The latch snaps a small switch on a 35 mm rail and lets it go when a screwdriver pulls it back 3 mm. Distances count from the rail's middle and from its face: the lip's edge is at 17.5 mm, the lip is 1 to 1.5 mm thick, and the case's recess ends at 17.75 mm. The latch slides in a channel 1.4 to 3.8 mm behind the face; nothing may stand over 5.5 mm behind it. Across the case, from its outer face, there is room from 1 to 10.4 mm inboard of 30.5 mm, but only from 4 mm up where the latch passes the spring's stop, just outboard of that. Inboard of 21 mm the channel opens toward the lip, to 0.7 mm behind the face; inboard of 21.7 mm its back is cut away up to 4.6 mm from the outer face. A 2.2 mm spring, 2.6 mm up, pushes inward with 3 to 8 N from 30.5 mm to a shoulder at 21 mm. A fixed peg, 25 to 31 mm out and reaching down to 8.7 mm, must stop the latch both ways. The case ends at 42.5 mm. 100,000 a year.

It has to slide freely without care for years, so it is acetal, moulded as a flat bar 2 mm thick.

The tip reaches in to 14.8 mm. Its 45° ramp must meet the lip while the latch is at rest, so a fin carries the ramp out to 18.3 mm, past the recess's edge. The fin ends 5.3 mm behind the rail's face, or about 5.4 mm with the latch pressed down in its channel.

On the side toward the lip a wedge rises 0.9 mm over 1.2 mm. The spring drives it under the lip to take up the slack. A 1 mm lip sets its height: of the 0.2 mm of play behind the latch, the case's draft leaves 0.11 mm beside the lip. The latch can drop that far, which makes the slack 1.6 + 0.11 - 1 = 0.71 mm. A rise of 0.7 mm would fall 0.01 mm short, and the switch could sit loose; 0.9 mm leaves 0.19 mm for wear or a thinner lip. The wedge then reaches to 1.6 - 0.9 = 0.7 mm behind the face, just where the case's opening for it ends, and would rub there when the latch is pulled back. The case's designer is therefore asked to take that opening to 0.5 mm behind the face, inboard of 21 mm, which gives the wedge 0.2 mm of play before draft.

The head is wide and the rest steps back to 4.2 mm, which leaves the spring its bay and a shoulder at 21 mm. A pocket 8.9 mm long takes the peg, which its draft narrows to 5.9 mm there, and gives the 3 mm of travel. The bar runs out to 47.5 mm, where an eye of 2 x 3.2 mm takes the screwdriver outside the case.

CAD program (OpenSCAD, mm):

```openscad
// Rail latch.
// x = 0 is the rail's middle, and outward is negative; y counts from the case's outer face.
// z = 0 lies 1.6 mm behind the rail's face, and z grows away from that face.

$fn = 96;

PLAY = 0.2;
FLOOR = 1;
SEAM = 10.4;
RECESS = 17.75;
LATCH_T = 2;
LATCH_TRAVEL = 3;
LATCH_END = -47.5;
LATCH_HEAD = -21;
LATCH_TIP = -14.8;
LATCH_STEP = 4.2;
LATCH_RAMP = 3.5;
WEDGE_FROM = -15.7;
WEDGE_L = 1.2;
WEDGE_H = 0.9;  // a 1 mm lip leaves 0.71 of slack
LATCH_PEG = [-31, -25];

eps = 0.01;

// Catches the rail's second lip; a screwdriver in its eye pulls it back
low = FLOOR + PLAY;
top = SEAM - 0.1;
heel = LATCH_TIP - LATCH_RAMP;

// Extrudes an XZ profile from y = from down to y = to
module across(from, to) {
    translate([0, from, 0])
        rotate([90, 0, 0])
            linear_extrude(height = from - to)
                children();
}

module outline() {
    difference() {
        polygon([
            [LATCH_END, LATCH_STEP], [LATCH_HEAD, LATCH_STEP], [LATCH_HEAD, low],
            [LATCH_TIP, low], [LATCH_TIP, top], [LATCH_END, top]
        ]);
        translate([LATCH_END + 2.5, (LATCH_STEP + top) / 2])
            offset(r = 0.4)
                square([2 - 2 * 0.4, 3.2 - 2 * 0.4], center = true);
        translate([(LATCH_PEG[0] + LATCH_PEG[1] + LATCH_TRAVEL) / 2, top])
            square([LATCH_PEG[1] - LATCH_PEG[0] + LATCH_TRAVEL - 0.1, 3.6], center = true);
    }
}

module plate() {
    difference() {
        linear_extrude(height = LATCH_T)
            outline();
        // chamfer on the tip
        across(top + eps, low - eps)
            polygon([
                [LATCH_TIP + eps, PLAY - eps],
                [LATCH_TIP + eps, LATCH_T + eps],
                [LATCH_TIP - (LATCH_T - PLAY) - eps, LATCH_T + eps]
            ]);
    }
}

union() {
    plate();

    // a fin carries the ramp on, past the edge of the recess
    across(LATCH_STEP, low)
        polygon([
            [heel, PLAY], [LATCH_TIP, PLAY],
            [heel, PLAY + LATCH_RAMP], [heel - PLAY, LATCH_T]
        ]);

    // wedge under the head, sunk into the plate by eps
    across(top, low)
        polygon([
            [WEDGE_FROM, eps], [-RECESS, eps], [-RECESS, -WEDGE_H],
            [WEDGE_FROM - WEDGE_L, -WEDGE_H], [WEDGE_FROM, 0]
        ]);
}
```
